- Steadies the free end of a ball screw inside a hollow rod, so that it doesn't whip.
- The screw ends in a plain tip, 10 mm across. From its shoulder there are 6 mm to a circlip, which keeps the part on.
- The rod's bore is honed to 24 mm. The rod slides 200 mm past the part at up to 500 mm/s, while the screw turns at up to 3000 rpm.
- Air has to get past as the rod moves.
- Only light side loads; the rod is guided elsewhere.
- Greased, closed space; the part is out of reach in service.
- 360 a year.

The part rubs on two steel surfaces at once: the tip turns inside it and the rod slides outside. Acetal runs on steel with little grease and won't score the honed bore. At 360 a year it is turned from rod, with no mould.

The outside is 23.6 mm, 0.2 mm clear all round in the 24 mm bore. That is loose enough not to fight the rod's own guides and close enough to catch a whipping screw. The 10.2 mm bore lets the tip turn freely. At 5.9 mm thick it keeps 0.1 mm of end play between shoulder and circlip.

While clean, the 0.2 mm gap passes the air at about 15 m/s, for less than 1 kPa, but grease can fill it. So three 2.5 mm holes go through on an 8.5 mm radius, with about 2 mm of wall on either side. Both outer edges are chamfered 0.5 mm, to enter the bore without shaving.

The model, in FreeCAD:

```python
"""Tip guide."""

import math

import FreeCAD as App
import Part
from FreeCAD import Vector

CORNERS = (0, 120, 240)
LEAD_IN = 0.5
END_PLAY = 0.1
GUIDE_D, GUIDE_BORE, GUIDE_L, GUIDE_VENT_R, VENT_D = 23.6, 10.2, 6, 8.5, 2.5


def polar(r, angle):
    return r * math.cos(math.radians(angle)), r * math.sin(math.radians(angle))


GUIDE_VENTS = [polar(GUIDE_VENT_R, a) for a in CORNERS]

guide = Part.makeCylinder(GUIDE_D / 2, GUIDE_L - END_PLAY)
guide = guide.makeChamfer(LEAD_IN, [e for e in guide.Edges if isinstance(e.Curve, Part.Circle)])

holes = [Part.makeCylinder(GUIDE_BORE / 2, GUIDE_L + 2, Vector(0, 0, -1))]
for x, y in GUIDE_VENTS:  # air passes as the rod moves
    holes.append(Part.makeCylinder(VENT_D / 2, GUIDE_L + 2, Vector(x, y, -1)))
guide = guide.cut(holes)

result = guide
Part.show(result)
```
